Two small tension springs fold the lifting gear of a vacuum valve, and each spring end needs an anchor, which makes 1,600 a year. The anchor passes through a 3 mm hole in a cross bar, 7 mm thick on one side of the mechanism and 6 mm on the other, where its seat lies in a recess 6 mm wide and 1 mm deep. It must hold the spring's hook, of 0.7 mm wire bent to a mean radius of 2 mm, with the hook's hole 9 mm from the seat. The pull is about 10 N, in high vacuum.

The spring always pulls the anchor against its bar, so a headed pin is enough and needs no thread or ring. I turn it from 304 bar: a 5 mm head, 1 mm high to lie flush in the recess, and a 2.97 mm shank that slips through the hole.

The hook is the awkward part. Through a cross hole in the full 3 mm shank, the curved wire would bow by 0.7 mm on top of its own 0.7 mm, and jam in a 1.2 mm hole. Two milled flats thin the last 3.3 mm of the pin to 1 mm. There the wire bows less than 0.1 mm and passes easily.

The hole is at 9 mm and the pin ends at 10.5 mm, which leaves 0.9 mm of metal beyond the hole. Across the hole about 1.7 mm² remains, so 10 N gives only 6 MPa. One length serves both bars.

The part in CadQuery (millimetres):

```python
"""Spring eye. Its head bears on a cross bar, and the spring hooks into its tip."""

import cadquery as cq

FIT = 0.03
SMALL_PIN = 3
PIN_HEAD = 1
EYE_D = 1.2
EYE_OUT = 2
EYE_END = 1.5
EYE_T = 1
EYE_FLAT = 3.3
POCKET_X = (-17, 22)
RIB_X = -24
EYE_AT = POCKET_X[0] - RIB_X + EYE_OUT
SIDES = (1, -1)

flats = (
    cq.Workplane("XY", origin=(0, 0, EYE_AT + EYE_END))
    .pushPoints([(0, s * (EYE_T + SMALL_PIN) / 2) for s in SIDES])
    .rect(SMALL_PIN, SMALL_PIN)
    .extrude(-EYE_FLAT)
)
eye = cq.Workplane("XZ").center(0, EYE_AT).circle(EYE_D / 2).extrude(SMALL_PIN, both=True)

result = (
    cq.Workplane("XY")
    .circle(SMALL_PIN / 2 + 1)
    .extrude(-PIN_HEAD)
    .union(cq.Workplane("XY").circle((SMALL_PIN - FIT) / 2).extrude(EYE_AT + EYE_END))
    .cut(flats)
    .cut(eye)
)
```
